The squirrel cage is the rotor's electrical circuit in a two-pole, 50 Hz fan motor. Currents induced in its bars produce the torque, and any resistance in it lowers the fan's speed.

What it meets, from the middle of the rotor stack on the shaft's axis:
- A steel stack 29.9 mm across and 14 mm long, with 19 round holes of 2.8 mm on a 12.6 mm radius. The holes twist by 21.6 degrees from end to end, in steps of 0.8.
- A loose 7 mm spacer against each face of the stack, and an 8 mm washer beyond it.
- Fixed bearing parts from 10.4 mm either side of the middle; the rotor floats by 0.2 mm each way.
- The finished rotor must pass through a 30.5 mm bore.

It turns at up to 3,000 rpm and carries 13 N mm at most. 1,000,000 a year.

Straight rods cannot enter twisted holes, so bars and end rings are pressure die-cast as one piece through the stack.

The metal is A380, an ordinary die-casting alloy. It conducts less than half as well as aluminium 99.7, so the rotor slips more and the fan runs slower. That is the price of this choice.

With 19 bars and two poles, an end ring carries 1 / (2 sin 9.5°), or 3 times the current of a bar. Each ring is therefore 7.6 mm wide and 2.5 mm high, about 3 times a bar's 6.2 mm², so neither is a bottleneck. At 28.2 mm across, the rings cover the bars fully and stay inside the rotor's rim.

The 13 mm bore clears spacer and washer. The rings end 9.5 mm from the middle, 0.7 mm short of the bearing parts after float. Their sides have 3 degrees of draft, for release from the die, and their outer edges a 0.8 mm radius.

The part in CadQuery (millimetres):

```python
"""Cage. Two end rings and the bars that fill the skewed slots."""

from math import radians, tan
import cadquery as cq

SHEET = 0.5
SHEETS = 28  # the dies gauge the strip and add or drop a sheet, so that a stack is within 0.25 of its height
STACK = SHEETS * SHEET
BARS, BAR_D, BAR_R = 19, 2.8, 12.6
SKEW = 0.8  # degrees by which the die turns the stack at each stroke, 1.1 bar pitches in all
END_RING_D, END_RING_DRAFT, END_RING_R = 28.2, 3, 0.8
END_RING_BORE, END_RING_H = 13, 2.5
LAYERS = [k * SHEET - STACK / 2 for k in range(SHEETS)]  # from the rear

bar = cq.Workplane("XY")
for k, z in enumerate(LAYERS):
    bar = bar.union(
        cq.Workplane("XY", origin=(0, 0, z))
        .center(BAR_R, 0)
        .circle(BAR_D / 2)
        .extrude(SHEET)
        .rotate((0, 0, 0), (0, 0, 1), k * SKEW)
    )

lean = END_RING_H * tan(radians(END_RING_DRAFT))
face, top = STACK / 2, STACK / 2 + END_RING_H
cage = (
    cq.Workplane("XZ")
    .polyline([
        (END_RING_BORE / 2, face),
        (END_RING_D / 2, face),
        (END_RING_D / 2 - lean, top),
        (END_RING_BORE / 2 + lean, top),
    ])
    .close()
    .revolve(360, (0, 0, 0), (0, 1, 0))
    .faces(">Z")
    .edges()
    .fillet(END_RING_R)
    .mirror("XY", union=True)
)
bars = (
    cq.Workplane("XY")
    .polarArray(0, 0, 360, BARS)
    .eachpoint(lambda loc: bar.val().moved(loc))
)

result = cage.union(bars)
```
